A gear motor stands on a small plate above a larger one, and its pinion drives gears between the two. Three of these pieces hold the plates apart and keep the gears' centres true. The upper face of the lower plate is the datum.

The lower plate is 12 mm thick with three 13 mm bores. The motor plate is 6 mm thick, with its underside at 42 mm. It has 13 mm bores at two positions and a 13.5 mm bore at the third. Both plates must come off with hand tools. At the tightest position a gear's teeth pass 12.9 mm from the bore's axis.

At peak torque the teeth of both gears together push the motor sideways with about 880 N. The gears have 0.2 mm of backlash, module 2, 20° pressure angle. Indoors, under a cover. 750 a year.

Gear centres depend on these pieces, so they locate by spigots and leave only the clamping to screws. They are turned from 6061 bar in one simple shape for all three places.

The body is 18 mm across and 42 mm long, with 3.9 mm left to the nearest gear. At each end a 12.96 mm spigot enters its 13 mm bore. The two fits together let the motor plate shift by 0.04 mm off centre at most, while the backlash allows 0.2 / (2 tan 20°) = 0.27 mm. The third position's larger bore only carries the plate, so it does not fight the other two.

Each spigot ends 0.5 mm short of its plate's far face. An M6 screw with a wide washer therefore clamps the plate onto the shoulder.

If two spacers take the 880 N, each bends with 440 N x 21 mm = 9 N m. At the spigot with its thread that is about 45 MPa.

The part in OpenSCAD (millimetres):

```openscad
// Motor spacer.

$fn = 96;

PITCH = 1;  // M6
PLATE_T = 12;
SPACER_H = 42;
MOTOR_PLATE_T = 6;
// spigots in bored holes set the centres of the gears
SPACER_D = 18;
PILOT_D = 13;
PILOT_PLAY = 0.04;

r = SPACER_D / 2;
pilot = (PILOT_D - PILOT_PLAY) / 2;
low = 0.5 - PLATE_T;
high = SPACER_H + MOTOR_PLATE_T - 0.5;
eps = 0.01;

// A blind thread up from the origin, with its core hole three pitches deeper
// and ending in the drill's point.
module tapped(d, depth) {
    core = d - PITCH;
    core_depth = depth + 3 * PITCH;
    rotate_extrude()
        polygon([
            [0, -eps],
            [d / 2, -eps],
            [d / 2, depth],
            [core / 2, depth],
            [core / 2, core_depth],
            [0, core_depth + 0.3 * core]
        ]);
}

difference() {
    rotate_extrude()
        polygon([
            [0, low],
            [pilot - 0.5, low],
            [pilot, low + 0.5],
            [pilot, 0],
            [r, 0],
            [r, SPACER_H],
            [pilot, SPACER_H],
            [pilot, high - 0.5],
            [pilot - 0.5, high],
            [0, high]
        ]);
    translate([0, 0, low]) tapped(6, 16);
    translate([0, 0, high]) mirror([0, 0, 1]) tapped(6, 16);
}
```
